Glue drips from a dispensing needle must not reach the rails of the table axis below, so a fixed cover lies lengthwise between the saddle and the table it carries. Heights are from the top of the deck round the axis bed, widths from the bed's centre line. The saddle's middle ridge, 32 mm to each side, reaches height 29, and its wings reach 24. Its cheeks rise from 54 mm outward and hold the table, whose underside passes at 35. On the centre line the belt's idler pin stands up to height 30.5, 16 mm inside one end plate, and its pulley up to 30, 28 mm inside the other. The cover is held only at its ends, by end plates 455 mm apart, each with M3 screws at ±40 and height 28.5. A hand may lean on it with 40 N. Each machine has two such axes, which makes 600 covers a year.

Between ridge and table there are 6 mm of height, and the end screws need metal to bite in. One extruded section of 6063-T6 answers both: a 2 mm top from height 31 to 33, with edges thickened to 8 mm down to height 25. The M3 threads go 8 mm into the ends of these edges, so nothing breaks the top surface where glue lands.

The edges also stiffen the span. With about 1,690 mm⁴ over 455 mm, 40 N in the middle bends the cover 0.7 mm, within the 1 mm over the saddle's wings. Right over the idler pin the same 40 N presses the top down about 0.2 mm, within the 0.5 mm there.

At 92 mm wide it leaves 8 mm to the cheeks on each side, which gives a drip room to run off its edge. It is sawn to length, tapped in a jig and powder coated, with the threads masked.

The model, in build123d:

```python
"""Y cover."""

from build123d import *

CORE = {3: 2.5, 4: 3.3, 5: 4.2, 6: 5.0, 8: 6.8}
RUN_OUT = 2  # core hole under a blind thread
UNIT_W = 92
UNIT_H = 33
COVER_T, COVER_LIP, COVER_RIB_Y = 2, 25, 35
END_SCREW_Y, END_SCREW_Z = 40, (5, 28.5)
Y_BED = (-209, 246)


def pair(x, y, about=(0, 0)):
    return [(about[0] + s * x, about[1] + s * y) for s in (-1, 1)]


def both(half):
    """A whole outline from its right half."""
    return [*half, *((-a, b) for a, b in reversed(half))]


def on(side, level, points):
    """Places on the face that looks toward side ("+x" ... "-z") at that level; points give the other two coordinates."""
    k = "xyz".index(side[1])
    normal = [(i == k) * (1 if side[0] == "+" else -1) for i in range(3)]
    return [Plane((*p[:k], level, *p[k:]), (0, 1, 0) if k == 0 else (1, 0, 0), normal).location for p in points]


def rod(d, z0, z1, places=((0, 0),), mode=Mode.ADD):
    with Locations(*places), Locations((0, 0, (z0 + z1) / 2)):
        Cylinder(d / 2, abs(z1 - z0), mode=mode)


def drill(places, d, depth):
    rod(d, -depth, 0, places, Mode.SUBTRACT)


def tap(places, d, depth):
    """A blind thread with its core hole."""
    drill(places, d, depth)
    drill(places, CORE[d], depth + RUN_OUT)


def drawn(face, axis, start, end, mode=Mode.ADD):
    """A section, given in the other two coordinates, extruded along an axis."""
    plane = {"x": Plane.YZ.offset(start), "y": Plane.XZ.offset(-start), "z": Plane.XY.offset(start)}[axis]
    extrude(plane * face, end - start, dir=tuple(float(axis == a) for a in "xyz"), mode=mode)


def section(outline, voids=()):
    with BuildSketch(mode=Mode.PRIVATE) as face:
        Polygon(*outline, align=None)
        for void in voids:
            Polygon(*void, align=None, mode=Mode.SUBTRACT)
    return face.sketch


def end_threads(ends, z):
    for side, level in zip(("-x", "+x"), ends):
        tap(on(side, level, pair(END_SCREW_Y, 0, (0, z))), 3, 8)


def cover_section(width):
    edge, under = width / 2, UNIT_H - COVER_T
    return both([(COVER_RIB_Y, under), (COVER_RIB_Y, COVER_LIP), (edge, COVER_LIP), (edge, UNIT_H - 0.5), (edge - 0.5, UNIT_H)]), []


with BuildPart() as cover:
    drawn(section(*cover_section(UNIT_W)), "x", *Y_BED)
    end_threads(Y_BED, END_SCREW_Z[1])

result = cover.part
```
